The moving mast of a stacker has two rails joined by flat cross ties and a head beam. When the load hangs out to one side the frame leans. This part stands in the middle and stiffens it.

- It is welded to the front faces of three ties, 120 high, whose lower edges lie 1,370, 773 and 580 below the head beam's underside, and to the beam itself.
- Fixed bars pass 66 in front of the ties.
- A measuring wire runs 150 to the right of the middle, and hoses 189 to the left.
- Side moment in the frame: 15.7 kN·m. Each rail has a sideways second moment of area of 1.6 million mm⁴.
- Every kilogram here is lifted.
- 60 a year.

To help, the post must be about as stiff sideways as a rail; a thin one would only follow the others. The room is 66 deep and far wider, so a rectangular tube laid with its long side across suits it.

An 80 x 60 x 8 tube in S355 has about 1.4 million mm⁴ sideways, close to a rail's 1.6. It then takes nearly a third of the moment, about 5 kN·m, and bends with 5,000,000 / 36,000 = 140 MPa. A solid bar of that outline would weigh about two and a half times as much for less than twice the stiffness.

The 60 depth leaves 6 to the fixed bars. The post is 1,370 long, from the lowest tie's lower edge to the beam, with two square saw cuts and no holes. Everything else is welding.

The part in CadQuery (millimetres):

```python
"""Mast post. z = 0 is its lower end, at the lower edge of the lowest of its three ties; it runs up to the head beam's underside at z = 1370. x is across the mast."""

import cadquery as cq

INNER_Z = (320, 2490)
INNER_TIE_Z = (375, 970, 1567, 1760)
MAST_POST = (80, 60)
POST_WALL = 8
HEAD_BEAM = (160, 150)
HEAD_Z = INNER_Z[1] - HEAD_BEAM[1]


def rounded_bar(w, h, radius, length):
    return cq.Workplane("XY").rect(w, h).extrude(length).edges("|Z").fillet(radius)


def tube(w, h, wall, length):
    bore = rounded_bar(w - 2 * wall, h - 2 * wall, 0.5 * wall, length)
    return rounded_bar(w, h, 1.5 * wall, length).cut(bore)


result = tube(*MAST_POST, POST_WALL, HEAD_Z - INNER_TIE_Z[1])
```
